A small robot arm stands on a bench on a hollow cast foot. The foot's open underside gives access to the wiring, and needs a removable closure.

- The opening is 98 mm across. Round it lies a recess 117 mm in diameter and 3.5 mm deep, measured up from the bench face.
- Four M3 threads, 7 mm deep, open into the recess floor on a 106 mm circle, 90° apart.
- Nothing may touch the bench, because the foot's rim must seat flat.
- The closure carries no load. It keeps fingers and dirt away from 48 V wiring in a dry workshop.
- It is taken off with a hand tool when the wiring is changed, with the foot off the bench.
- 200 a year.

This is a flat lid, so I cut it by laser from 3 mm 5052-H32 sheet. At 200 a year a laser needs no tool of its own, and the sheet needs no paint in a dry workshop.

The disc is 116 mm across. That leaves 0.5 mm all round in the 117 mm recess and a 9 mm seat round the 98 mm opening. Its thickness leaves 0.5 mm between plate and bench.

Screw heads must not stand out into that gap, so the four 3.4 mm holes on the 106 mm circle are countersunk at 90° to 6.7 mm. The countersink takes 1.7 mm of the thickness and leaves 1.3 mm of straight hole under the head. The four holes are evenly spaced, so the plate fits in any of four positions.

The part in CadQuery (millimetres):

```python
"""Base plate, drawn upside down: z = 0 is the face that lies on the recess floor, and the countersunk face at z = 3 looks down at the bench."""

import cadquery as cq

CLEARANCE = {2.5: 2.9, 3: 3.4, 4: 4.5, 5: 5.5, 6: 6.6}
SUNK_HEAD = 2.24  # ISO 10642, times the thread
BASE_PLATE_D = 116
BASE_PLATE_T = 3
BASE_PLATE_PCD = 106

result = (
    cq.Workplane("XY")
    .circle(BASE_PLATE_D / 2)
    .extrude(BASE_PLATE_T)
    .faces(">Z")
    .workplane()
    .polarArray(BASE_PLATE_PCD / 2, 0, 360, 4)
    .cskHole(CLEARANCE[3], SUNK_HEAD * 3, 90)
)
```
